The track wheels of a pool cleaner turn on a hollow plastic bush, and this part keeps each wheel on it. Distances run outward from a flat boss on the chassis, deep inside the bush, which has a pilot hole for a 4.2 x 16 mm thread-forming screw. The bush's bore widens from 19.1 mm there to 19.8 mm at its end face, at 26.3 mm, where a notch 4 mm wide and 2.5 mm deep crosses its wall. Beyond a shoulder of the bush at 2.7 mm, the wheel's hub reaches from 3.0 to 26.0 mm and is 31 mm across. It turns both ways, rubbing lightly, and pulls outward with 130 N if someone lifts the machine by one wheel. It runs in chlorinated water, and dealers must be able to remove it. 120,000 a year.

Because the screw's boss lies 26 mm deep, a flat washer would need a long screw. I make a cup instead: its 2.5 mm floor sits on the boss, and the short screw clamps it there.

The cup follows the bush's taper with 0.3 to 0.4 mm of play. Its brim, 36 mm across and 2.2 mm thick, rests on the bush's end and covers the hub. The hub keeps 0.6 mm of end play, however hard the screw is tightened.

At 130 N the load acts about 4 mm outside the cup's wall. Over a root 61 mm round, that bends the brim to 11 MPa, which ABS bears easily.

A key 3.6 mm wide under the brim drops into the bush's notch. Without it, the turning hub could drag the disc round and loosen the screw. The mould parts in the brim, with a plain core in the cup.

The model, in build123d:

```python
"""Wheel disc. Its z runs outward, and the chassis boss's face lies at z = -2."""

import math
from build123d import *

DRAFT = 1
LARGE = (4.2, 3.3, 4.6, 8.8)
EAR = 2.5  # thickness under a screw's head
HUB_R = 15.5
HUB_END = 24
JOURNAL_D = 24.6
STUB_END = -2


def slope(degrees):
    return math.tan(math.radians(degrees))


def rect(u0, u1, v0, v1, r=0):
    return [(u0, v0, r), (u1, v0, r), (u1, v1, r), (u0, v1, r)]


def outline(corners, inset=0):
    """A closed wire through corners (u, v) or (u, v, radius), moved inward by inset."""
    points = [Vector(c[0], c[1]) for c in corners]
    hand = math.copysign(1, sum(a.cross(b).Z for a, b in zip(points, points[1:] + points[:1])))
    turns = []
    for k, corner in enumerate(corners):
        come, go = (points[k] - points[k - 1]).normalized(), (points[(k + 1) % len(points)] - points[k]).normalized()
        tip = points[k] + Vector(-come.Y - go.Y, come.X + go.X) * (hand * inset / (1 + come.dot(go)))
        r = max(corner[2] - math.copysign(1, come.cross(go).Z) * hand * inset, 0.3) if len(corner) > 2 and corner[2] else 0
        reach = r * math.tan(math.acos(min(come.dot(go), 1)) / 2)
        turns.append((tip - come * reach, come, tip + go * reach))
    edges = []
    for (start, way, end), following in zip(turns, turns[1:] + turns[:1]):
        if start != end:
            edges.append(Edge.make_tangent_arc(start, way, end))
        if end != following[0]:
            edges.append(Edge.make_line(end, following[0]))
    return Wire(edges)


def pad(corners, a, b, plane=Plane.XY, draft=DRAFT, inset=0):
    """An extrusion from level a to level b of the plane, which narrows by its draft as it goes."""
    start = plane.offset(a) * outline(corners, inset)
    if not draft:
        return Solid.extrude(Face(start), plane.z_dir * (b - a))
    return Solid.make_loft([start, plane.offset(b) * outline(corners, inset + abs(b - a) * slope(draft))], ruled=True)


def turned(profile):
    """A profile of (r, z) corners revolved about z."""
    return Solid.revolve(Face(Plane.XZ * outline(profile)), 360, Axis.Z)


r, end = JOURNAL_D / 2 - 2.55, HUB_END + 0.3
with BuildPart() as disc:
    add(turned([(LARGE[2] / 2, STUB_END), (r - 0.9, STUB_END), (r - 0.4, STUB_END + 0.5), (r, end), (HUB_R + 2.5, end), (HUB_R + 2.5, end + 2.2), (r - 2.2, end + 2.2), (r - 2.6, STUB_END + EAR), (LARGE[2] / 2, STUB_END + EAR)]))
    add(pad(rect(r - 1, r + 2, -1.8, 1.8), end, end - 2.2))

result = disc.part
```
